A robot's face mask, skull and eye lamps turn together on one servo. This part joins them to it.

Datum: the turning axis and the servo's horn face.

- Horn: 20 mm across, four M3 threads on a 14 mm circle; up to 3.4 N m.
- A bearing, bore 20 mm, lies 0.5 to 7.5 mm above the horn. Its outer ring and housing stand still and reach 40 mm from the axis.
- Mask: two lugs with their tops 8.5 mm up, 55 mm ahead and 66 mm to each side, for 2.9 mm tapping screws from above.
- Skull: 2 mm wall. Two screws come in from outside, 6.5 mm up, about 51 mm behind and 59 mm to each side.
- Lamp board: its rear face 103 mm ahead; two screws 32 mm apart, 1.5 mm up.
- A cable clamp is needed ahead of the axis, on the right.
- Mask, skull and lamps weigh about 0.5 kg. ±60° of turn.
- 100 a year.

The fixing points lie in several directions round a low hub, so I join them by a 4 mm plate with spokes, sintered in PA12.

In the middle, a stem goes down through the bearing to the horn. Its journal is milled to 20.04 mm, a light press fit in the inner ring. A 23.5 mm shoulder stands on that ring and holds the plate 1 mm above the outer ring and its housing, so nothing rubs. The bearing carries the head's weight, and shares its tilting load with the servo's shaft. Four M3 screws through the stem pass on the torque: 3.4 N m on a 7 mm radius is 121 N for each.

The plate lies on the mask's lugs and has clearance holes there. Two spokes, 12 mm wide, run back to the skull. Their ends are 12 mm deep, which gives the sideways screws enough nylon.

In front, a crossbar with two 8 mm bosses carries the lamp board, and a short post under the plate takes the cable clamp.

CAD program (CadQuery, mm):

```python
"""Head frame, drawn where it stands in the robot, which faces -y: the turning axis is at x = 0, y = 25, and the horn's face at z = 1483.5."""

import math
import cadquery as cq

HEAD_ROWS = [(1350, 24, -83, -30, 2.3, 0), (1360, 41, -87, 2, 2.1, 0), (1378, 56, -91, 38, 2, 0), (1400, 69, -95, 69, 2, 0),
             (1430, 81, -101, 89, 2, 0), (1470, 89, -106, 98, 2.1, 0), (1505, 91, -106, 98, 2.2, 0), (1550, 85, -97, 89, 2.3, 0),
             (1580, 69, -78, 68, 2.2, 0), (1597, 44, -51, 41, 2.1, 0), (1604, 17, -23, 13, 2, 0), (1605, 6, -11, 1, 2, 0)]
HEAD_WALL = 2
TIGHT = 0.04  # of a light press fit in plastics
LAMP_HOLES = [(-16, 0), (16, 0)]
HORN_PCD = 14
HORN = 4.5  # height of a horn's face over its case
BEARINGS = {"6804": (20, 32, 7)}
PITCH_Z = 1383
ROLL_RISE = 32
YAW_FACE = 64
HEAD_AXIS_Y = 25
HEAD_FRAME_Z = 1492
HEAD_FRAME_T = 4
RING_Z = 1485
MASK_SCREWS, SKULL_SCREWS, HEAD_CLIP = [(-66, -30), (66, -30)], (140, -140), (-42, -30, 1487)


class Skin:
    """A smooth surface about z through rows (z, half width, front y, back y, fullness, lobes)."""

    def __init__(self, rows):
        self.rows = rows
        steps = [math.hypot(b[0] - a[0], max(abs(v - u) for u, v in zip(a[1:4], b[1:4]))) for a, b in zip(rows, rows[1:])]
        self.knots = [0]
        for step in steps:
            self.knots.append(self.knots[-1] + step)
        self.bends = [self.curvatures(column, steps) for column in zip(*rows)]

    @staticmethod
    def curvatures(values, h):
        """Second derivatives of the natural cubic spline through the values."""
        m = [0.0] * len(values)
        for _ in range(40):
            for i in range(1, len(h)):
                kink = (values[i + 1] - values[i]) / h[i] - (values[i] - values[i - 1]) / h[i - 1]
                m[i] = (6 * kink - h[i - 1] * m[i - 1] - h[i] * m[i + 1]) / (2 * (h[i - 1] + h[i]))
        return m

    def row(self, s):
        k = min(max(sum(knot <= s for knot in self.knots) - 1, 0), len(self.rows) - 2)
        h = self.knots[k + 1] - self.knots[k]
        t = (s - self.knots[k]) / h
        return [(1 - t) * a + t * b - t * (1 - t) * ((2 - t) * m[k] + (1 + t) * m[k + 1]) * h * h / 6
                for a, b, m in zip(self.rows[k], self.rows[k + 1], self.bends)]

    def outer(self, s, angle):
        z, half, front, back, full, lobes = self.row(s)
        mid = (front + back) / 2
        across, ahead = math.sin(math.radians(angle)), math.cos(math.radians(angle))
        r = (abs(across) ** full + abs(ahead) ** full) ** (-1 / full)
        r *= 1 - lobes * math.cos(math.radians(3 * angle)) - lobes ** 2 * math.cos(math.radians(6 * angle))
        depth = front - mid if ahead > 0 else mid - back
        return half * r * across, mid + depth * r * ahead, z

    def inward(self, s, angle, inset):
        p = self.outer(s, angle)
        if not inset:
            return p
        u = [b - a for a, b in zip(self.outer(s, angle - 0.5), self.outer(s, angle + 0.5))]
        v = [b - a for a, b in zip(self.outer(s - 0.5, angle), self.outer(s + 0.5, angle))]
        n = (u[1] * v[2] - u[2] * v[1], u[2] * v[0] - u[0] * v[2], u[0] * v[1] - u[1] * v[0])
        return tuple(a - inset * b / math.hypot(*n) for a, b in zip(p, n))

    def run_to(self, z, angle=0, inset=0):
        low, high = -8, self.knots[-1] + 8
        for _ in range(22):
            s = (low + high) / 2
            low, high = (s, high) if self.inward(s, angle, inset)[2] < z else (low, s)
        return s

    def point(self, z, angle, inset=0):
        """The point at height z, at an angle from the front toward +x, inset under the surface."""
        x, y, _ = self.inward(self.run_to(z, angle, inset), angle, inset)
        return cq.Vector(x, y, z)

    def plane(self, z, angle, inset=0):
        """The tangent plane there: x level, z outward."""
        across = self.point(z, angle + 1, inset) - self.point(z, angle - 1, inset)
        rise = self.point(z + 1, angle, inset) - self.point(z - 1, angle, inset)
        return cq.Plane(origin=self.point(z, angle, inset), xDir=across, normal=across.cross(rise))

    def outline(self, z, inset=0):
        """The level section, all round."""
        points = [self.point(z, 180 + 10 * k, inset) for k in range(36)]
        return cq.Wire.assembleEdges([cq.Edge.makeSpline(points, periodic=True, parameters=list(range(37)))])

    def solid(self, z0, z1, inset=0, step=22):
        s0, s1 = self.run_to(z0), self.run_to(z1)
        count = max(round((s1 - s0) / step), 3)
        levels = [z0, *(self.row(s0 + (s1 - s0) * k / count)[0] for k in range(1, count)), z1]
        return cq.Solid.makeLoft([self.outline(z, inset) for z in levels])


HEAD = Skin(HEAD_ROWS)


def both_sides(half):
    """An outline that is symmetric about its first coordinate, from its right half."""
    return [*half, *[(-x, y) for x, y in half[::-1]]]


def rods(d, start, end, places):
    """Upright cylinders from z = start to end."""
    return cq.Workplane("XY", origin=(0, 0, start)).pushPoints(places).circle(d / 2).extrude(end - start)


def lamp_rods(d):
    return cq.Workplane("XZ", origin=(0, LAMP_Y, LAMP_Z)).pushPoints(LAMP_HOLES).circle(d / 2).extrude(-11)


CLEAR = {3: 3.4, 2.9: 3.3}  # clearance holes
PILOT = {2.9: 2.3}  # for tapping screws

YAW_BEARING_Z = YAW_FACE + HORN + 0.5  # the bearing's lower face, over ROLL_Z; the shoulder stands on top of its inner ring, clear of the outer ring and the housing
ROLL_Z = PITCH_Z + ROLL_RISE
LAMP_Y = -78
LAMP_Z = RING_Z


def skull_screw_planes():
    return [HEAD.plane(HEAD_FRAME_Z - 2, angle) for angle in SKULL_SCREWS]


def make_head_frame():
    """Turns with the yaw servo's horn; the mask, skull and lamp board are fixed to it"""
    low, top = HEAD_FRAME_Z, HEAD_FRAME_Z + HEAD_FRAME_T
    axis = [(0, HEAD_AXIS_Y)]
    screw_planes = skull_screw_planes()

    frame = cq.Workplane("XY")
    for plane in screw_planes:
        reach = cq.Vector(plane.origin.x, plane.origin.y - HEAD_AXIS_Y, 0)
        length = reach.Length
        spoke = [(0, low), (length - 22, low), (length - 14, low - 8), (100, low - 8), (100, top), (0, top)]
        upright = cq.Plane(origin=(0, HEAD_AXIS_Y, 0), xDir=reach, normal=reach.cross(cq.Vector(0, 0, 1)))
        arm = cq.Workplane(upright).polyline(spoke).close().extrude(6, both=True)
        frame = frame.union(arm) if frame.solids().size() else arm
    frame = frame.intersect(cq.Workplane(obj=HEAD.solid(1470, 1510, HEAD_WALL + 0.03)))

    plate = (
        cq.Workplane("XY", origin=(0, 0, low))
        .polyline(both_sides([(36, LAMP_Y + 3), (36, LAMP_Y + 9), (10, LAMP_Y + 16), (10, -44), (72, -37), (72, -23),
                              (16, -8), (16, HEAD_AXIS_Y + 16)]))
        .close()
        .extrude(HEAD_FRAME_T)
    )
    plate = plate.edges("|Z").edges(">X or <X").fillet(5)
    plate = plate.edges("|Z").edges(">Y").fillet(10)

    lamp_bar = cq.Workplane("XY").box(40, 6, low - LAMP_Z, centered=False).translate((-20, LAMP_Y + 3, LAMP_Z))

    frame = (
        frame.union(plate)
        .union(rods(20 + TIGHT, ROLL_Z + YAW_FACE + HORN, low, axis))
        .union(rods(23.5, ROLL_Z + YAW_BEARING_Z + BEARINGS["6804"][2], low + 1, axis))
        .union(lamp_rods(8))
        .union(lamp_bar)
        .cut(lamp_rods(PILOT[2.9]))
    )

    horn_screws = (
        cq.Workplane("XY", origin=(0, HEAD_AXIS_Y, low - 20))
        .polarArray(HORN_PCD / 2, 0, 360, 4)
        .circle(CLEAR[3] / 2)
        .extrude(top - low + 20)
    )
    frame = (
        frame.cut(horn_screws)
        .cut(rods(CLEAR[2.9], low, top, MASK_SCREWS))
        .union(rods(8, HEAD_CLIP[2], low, [HEAD_CLIP[:2]]))
        .cut(rods(PILOT[2.9], HEAD_CLIP[2], top, [HEAD_CLIP[:2]]))
    )

    # Holes square to the curved skull
    for plane in screw_planes:
        frame = frame.cut(cq.Workplane(plane).circle(PILOT[2.9] / 2).extrude(-12))
    return frame


result = make_head_frame()
```
